A drone's spray pump is driven through a magnetic coupling by a sealed motor. This part holds the motor in line with the pump and shields motor and coupling. Two per aircraft, 40,000 a year.

Datum: the pump's flange face and axis; heights in mm from the face.

- Flange: 56 across, with three ears. Long 4.2 mm screws pass through on a radius of 33, at 60°, 180° and 300°.
- Coupling: turns, 38 across, from 1.5 to 24.
- Motor: 42 across, from 33 to 76.8. Two M3 threads in its far end, 12.5 either side of the axis, at 90° and 270°.
- Its lead leaves at 0°, at height 51, through a grommet for an 8 mm hole.
- A rubber bumper stretches over the last 16 mm.
- Load: 0.26 kg of motor and coupling at 2 g, 0.2 N m, and knocks from crops. The motor's heat must get out. Spray outside.

A cup open toward the pump does everything in one piece: its floor carries the motor, its wall covers the coupling, and its rim sits on the flange. Metal also leads the motor's heat from the screwed end face into the wall, which a plastic cup would hardly do. At 40,000 a year I die-cast it in A380 and paint it.

The cup is 56 mm across and 79 mm long, with a wall of 2.2 to 2.3 mm. It tapers 1° outside and 1.1° inside to leave the die. At the closed end that still leaves 3.3 mm round the motor, and at the mouth 6.8 mm round the coupling.

Three ears, 4 mm thick, have 4.5 mm holes for the long screws. These and the two 3.6 mm motor holes lie along the draw and are cast. Only the 8 mm lead hole runs across it, and is drilled. A small pad at the rim takes the gate.

CAD program (CadQuery, mm):

```python
"""Pump housing. The pump's flange face, from which the brief measures heights, lies at z = 19 here; the closed end is at z = 98."""

import cadquery as cq

EAR_R = 33
CASING_D = 56
CASING_H = 16
CUP_T = 3
HOUSING_Z = CASING_H + CUP_T
HOUSING_TOP = 98
HOUSING_FLANGE = 4
PUMP_MOTOR_SCREWS, HOUSING_WALL = [(0, -12.5), (0, 12.5)], 2.2
machined = True


def level(z=0):
    """Workplane (x, y), facing +z."""
    return cq.Workplane("XY", origin=(0, 0, z))


def rect(x0, x1, y0, y1):
    return cq.Sketch().polygon([(x0, y0), (x1, y0), (x1, y1), (x0, y1), (x0, y0)])


housing = level(HOUSING_Z).circle(CASING_D / 2).extrude(HOUSING_TOP - HOUSING_Z, taper=1)

# pump ears
ear_outline = rect(24.5, EAR_R + 4.8, -4.8, 4.8).vertices(">X").fillet(4.7)
ear = level(HOUSING_Z).placeSketch(ear_outline).extrude(HOUSING_FLANGE, taper=3)
for k in range(3):
    housing = housing.union(ear.rotate((0, 0, 0), (0, 0, 1), 60 + 120 * k))

# gate pad
pad_outline = rect(20, CASING_D / 2 + 0.5, -6, 6).vertices().fillet(1)
housing = housing.union(level(HOUSING_Z).placeSketch(pad_outline).extrude(3, taper=1))

# motor space
housing = housing.cut(
    level(HOUSING_Z)
    .circle(CASING_D / 2 - HOUSING_WALL)
    .extrude(HOUSING_TOP - HOUSING_Z - HOUSING_WALL, taper=1.1)
)

# cored screw holes, in the closed end and in the ears
housing = housing.cut(
    level(HOUSING_TOP).pushPoints(PUMP_MOTOR_SCREWS).circle(3.6 / 2).extrude(-HOUSING_WALL, taper=3)
)
housing = housing.cut(
    level(HOUSING_Z).polarArray(EAR_R, 60, 360, 3).circle(4.5 / 2).extrude(HOUSING_FLANGE, taper=-3)
)

if machined:
    housing = housing.cut(
        cq.Workplane("YZ", origin=(CASING_D / 2, 0, 70)).circle(8 / 2).extrude(-7)
    )

result = housing
```
